One shaft carries the whole rotor of a turbo pump at 90,000 rpm. Heights are from the upper face of its ball bearing.
- Bearing: bore 5 mm, 5 mm high, clamped from below by an M4 nut whose thread lies between -7 and -13.6 mm.
- Fixed shroud: bore 9 mm, from 1.2 to 18 mm.
- Motor magnet: bore 10.04 mm, from 33 to 53 mm, glued on.
- Aluminium drag rotor and six discs: a pack from 62 to 120.5 mm with 14.00 mm bores, gripping from 66 mm up. It is heated to 150 °C, and the cold shaft drops through from above.
- An M12 x 1 nut clamps the pack from below.
- Above the pack there is room 17 mm across, up to 123.8 mm.
- A fixed safety bearing, 9 mm across, hangs inside the top from 116 to 120 mm and needs 0.2 mm all round.
- Magnets pull the rotor up with about 27 N, against the ball bearing.
- Vacuum, 100 °C. 300 a year.

I turn the shaft from quenched and tempered 420 bar and grind its seats. The steel is hard enough for fine threads and press fits, and needs no plating in vacuum.

A head, 16.6 mm across and 1.8 mm thick, stops the pack at the top. Below it, apart from the thread reliefs, the diameters only fall: 14.04, 12, 10, 8, 5 and 4 mm. Nut, magnet and bearing can thus all slide on from the lower end, and the 8 mm part clears the shroud by 0.5 mm.

The 14.04 mm seat is 0.04 mm tight in the pack. Heating opens the bores by 14 × 130 × 23e-6 = 0.042 mm, and chilling the shaft adds the play for a single stroke.

The top is bored to 9.4 mm, which leaves 0.2 mm round the safety bearing. Its mouth flares to 11.4 mm.

The bearing seat is ground to 5.006 mm. The narrowest section is the 3 mm neck above the M4 thread. The magnets' pull gives 27/(π × 1.5²) = 4 MPa there, besides the tightening of the nut.

CAD program (FreeCAD, mm):

```python
"""Shaft. z = 0 lies 20 mm above the upper face of the ball bearing."""

import FreeCAD as App
import Part
from FreeCAD import Vector

C = 0.3  # edge break: a third number in a profile chamfers that corner
HUB_Z = 42
SEAT_Z = 46
MOTOR_Z = (10, 36)
SHAFT_R = 7
SHAFT_HEAD_R = 8.3
SHAFT_HEAD_Z = (100.5, 102.3)
ROTOR_THREAD = 12
SHRINK = 0.02
SAFETY_Z = 96
BEARING_Z = -25
SAFETY_R = 4.7
TIP_SEAT = 2.503


def half_section(points):
    corners = [Vector(p[0], 0, p[1]) for p in points]
    outline = []
    for i, p in enumerate(points):
        corner = corners[i]
        if len(p) == 3:
            for neighbour in (corners[i - 1], corners[(i + 1) % len(corners)]):
                outline.append(corner + (neighbour - corner).normalize() * p[2])
        else:
            outline.append(corner)
    return Part.Face(Part.makePolygon(outline + outline[:1]))


TIP_THREAD, ROTOR_THREAD_Z = (BEARING_Z - 7.5, BEARING_Z - 3), (MOTOR_Z[1] - 3, HUB_Z + 1)
SHAFT = [(0, TIP_THREAD[0]), (2, TIP_THREAD[0], 0.5), (2, TIP_THREAD[1]), (1.5, TIP_THREAD[1]), (1.5, BEARING_Z - 1.5), (TIP_SEAT, BEARING_Z - 1.5, C),
         (TIP_SEAT, BEARING_Z + 5), (4, BEARING_Z + 5), (4, 0), (5, 1), (5, ROTOR_THREAD_Z[0]), (ROTOR_THREAD / 2, ROTOR_THREAD_Z[0], 0.6),
         (ROTOR_THREAD / 2, ROTOR_THREAD_Z[1]), (5.3, ROTOR_THREAD_Z[1]), (5.3, SEAT_Z - 1), (SHAFT_R + SHRINK, SEAT_Z - 1, 0.8), (SHAFT_R + SHRINK, SHAFT_HEAD_Z[0]),
         (SHAFT_HEAD_R, SHAFT_HEAD_Z[0]), (SHAFT_HEAD_R, SHAFT_HEAD_Z[1], C), (SAFETY_R + 1, SHAFT_HEAD_Z[1]), (SAFETY_R, SHAFT_HEAD_Z[0]),
         (SAFETY_R, SAFETY_Z - 1), (0, SAFETY_Z - 1)]

result = half_section(SHAFT).revolve(Vector(0, 0, 0), Vector(0, 0, 1), 360)
Part.show(result)
```
